The rear of a hollow joint motor is still open. Its end plate has to hold the rear bearing, a brake and the encoder's posts. Measure from the end face of the motor's sleeve, positive outward.

The sleeve is 84 outside and 70.05 inside, with four M3 screws on a 77 circle. The winding ends at -3 and spans diameters 54 to 65. The bearing is 37 x 25 x 7, pressed on the shaft from -4 to +3; the reducer already locates that shaft lengthwise. The brake, 62 across, seats at +5 with three M3 screws on a 54 circle and gives 1.5 N m.

Two M3 posts stand 36 from the axis, 20° above the horizontal on each side; their studs are 6 long, and the sleeve's end has a pocket 2 deep under each. A motor socket 10 wide comes up 34 to 41 from the axis, on the horizontal. A cable bracket needs one M4 screw. 600 a year, two per robot.

The bearing must run true to the stator, so pilot and bearing seat are turned together from 6061 bar; holes and notch follow.

The plate is 84 across and 5 thick on the sleeve, with a 70 pilot that enters 1.5. It stops 1.5 mm above the winding. To hold the bearing's full width I let a hub of 46 dip through the winding's 54 opening, with 4 mm of air all round.

The reducer already fixes the shaft lengthwise, so a second fixed bearing would fight it. The seat is therefore 37.02, a sliding fit, and its lip leaves 0.5 mm behind the outer ring. The lip's 34 bore lets the shaft through to the brake.

Brake, post and bracket threads go right through. The bracket's M4 sits at the edge, 37.5 from the axis, outside the brake. A 12 mm notch passes the motor's socket.

The model, in CadQuery:

```python
"""End plate. The end face of the motor's sleeve lies at z = 40, and +z points outward."""

import cadquery as cq

CLEAR = {3: 3.4, 4: 4.5, 5: 5.5, 6: 6.6, 8: 9, 12: 13.5}
LEAD_IN = 0.5
SMALL_LEAD_IN = 0.3  # on the short steps

PACK_D = 84
PACK_L = 40
PACK_END = 45
END_PLATE_T = 6.5  # with its pilot, which stays clear of the winding
STATOR_D = 70
BEARING_D = 37
BEARING_Z = 36
NOTCH_W = 12
NOTCH_BACK = 32

PLATE_Z = PACK_END - END_PLATE_T
LIP_Z = PACK_END - 1.5
BOSS_R, STATOR_R, PACK_R, LIP_R = 46 / 2, STATOR_D / 2, PACK_D / 2, 34 / 2
SEAT_R = (BEARING_D + 0.02) / 2  # the outer ring floats; the reducer locates the shaft

# Corners (radius, z) of the turned face
half_section = [
    (SEAT_R + LEAD_IN, BEARING_Z),
    (BOSS_R - LEAD_IN, BEARING_Z),
    (BOSS_R, BEARING_Z + LEAD_IN),
    (BOSS_R, PLATE_Z),
    (STATOR_R - SMALL_LEAD_IN, PLATE_Z),
    (STATOR_R, PLATE_Z + SMALL_LEAD_IN),
    (STATOR_R, PACK_L),
    (PACK_R - LEAD_IN, PACK_L),
    (PACK_R, PACK_L + LEAD_IN),
    (PACK_R, PACK_END - LEAD_IN),
    (PACK_R - LEAD_IN, PACK_END),
    (LIP_R + SMALL_LEAD_IN, PACK_END),
    (LIP_R, PACK_END - SMALL_LEAD_IN),
    (LIP_R, LIP_Z + SMALL_LEAD_IN),
    (LIP_R + SMALL_LEAD_IN, LIP_Z),
    (SEAT_R, LIP_Z),
    (SEAT_R, BEARING_Z + LEAD_IN),
]

plate = (
    cq.Workplane("XZ")
    .polyline(half_section)
    .close()
    .revolve(360, (0, 0, 0), (0, 1, 0))
)

plate = (
    plate.faces(">Z")
    .workplane(origin=(0, 0, PACK_END))
    # housing
    .polarArray(77 / 2, 45, 360, 4)
    .hole(CLEAR[3])
    # brake
    .polarArray(54 / 2, 30, 360, 3)
    .hole(3)
    # reader post
    .polarArray(36, 20, 140, 2)
    .hole(3)
    # bracket
    .pushPoints([(0, -37.5)])
    .hole(4)
)

socket_notch = (
    cq.Workplane("XY", origin=(NOTCH_BACK + 10, 0, BEARING_Z))
    .rect(20, NOTCH_W)
    .extrude(PACK_END - BEARING_Z)
    .edges("|Z")
    .fillet(3.5)
)

result = plate.cut(socket_notch)
```
